As a robot lowers a cardboard blank into a fixture, something must push the fixture's folding bar down in the same stroke. That is this part's only job.

Measured from the tool's axis, the bar wants a smooth, level underside from x = 125 to 200 mm, 170 mm wide, centred on y = 0. It pushes back with 50 N, at worst all of it at x = 200. The part stands on a post whose level top, 12 x 80 mm, is centred at x = 100 mm and tapped M6 at y = 25 and -25 mm. Stay outside x = 90 mm, where the robot's wrist turns, and within x = 230 mm and 220 mm of width. This room is free only because the controller holds the tool's turn between -145° and 30° from where it presses the bar: further round, the part would strike the wrist's next housings, which at the height of the post's top reach about 225 mm from the tool's axis. People work beside it, so it should be easy to see and have no sharp corners. 2,500 a year.

A flat plate does it: 122 x 190 mm, from x = 93 to 215 mm, so it overlaps the pressed zone by 15 mm at the far end and 10 mm at each side. It lies on top of the post and is screwed down from above, which leaves the underside free of screw heads.

The bar pushes up with 50 N at 100 mm from the screws, or 5 N m. There the plate is 134 mm wide, less two 6.6 mm holes. At 4.76 mm thick that gives a section modulus of 456 mm³ and 11 MPa, far below what 5052-H32 bears. The two screws share a pull of about 880 N, which is little for M6.

The outline is laser-cut from sheet, with no bends. The two corners next to the wrist are bevelled by 35 mm, and every corner is rounded by 4 mm. The bevels leave 25 mm for a finger between plate and wrist at either end of the tool's permitted turn. Powder coat gives it a colour that people notice and covers the cut edges.

The part in FreeCAD (millimetres):

```python
"""Pusher."""

import FreeCAD as App
import Part
from FreeCAD import Vector

CLEARANCE = {2.5: 2.9, 3: 3.4, 4: 4.5, 5: 5.5, 6: 6.6, 8: 8.5, 12: 13.5}
POST_X = 100
POST_SECTION = (12, 80)
POST_SCREW_SPAN = 50
PUSHER, PUSHER_T, PUSHER_BEVEL = (122, 190), 4.76, 35


def make_flat(corners, bores, thick):
    """A flat piece: its rounded outline, less holes (x, y, diameter)."""
    points = [Vector(x, y, 0) for x, y, r in corners]
    flat = Part.Face(Part.makePolygon(points + points[:1])).extrude(Vector(0, 0, thick))
    for radius in sorted({c[2] for c in corners}):
        middles = [Vector(x, y, thick / 2) for x, y, r in corners if r == radius]
        edges = [e for e in flat.Edges if any(e.CenterOfMass.distanceToPoint(m) < 0.001 for m in middles)]
        flat = flat.makeFillet(radius, edges)
    for x, y, d in bores:
        flat = flat.cut(Part.makeCylinder(d / 2, thick + 2, Vector(x, y, -1)))
    return flat


POST_SCREWS = [(POST_X, side * POST_SCREW_SPAN / 2) for side in (-1, 1)]


def pusher_flat():
    near = POST_X - POST_SECTION[0] / 2 - 1
    half = [(near + PUSHER[0], PUSHER[1] / 2, 4), (near + PUSHER_BEVEL, PUSHER[1] / 2, 4), (near, PUSHER[1] / 2 - PUSHER_BEVEL, 4)]
    return [*half, *((a, -b, r) for a, b, r in half[::-1])], [(*p, CLEARANCE[6]) for p in POST_SCREWS]


result = make_flat(*pusher_flat(), PUSHER_T)
Part.show(result)
```
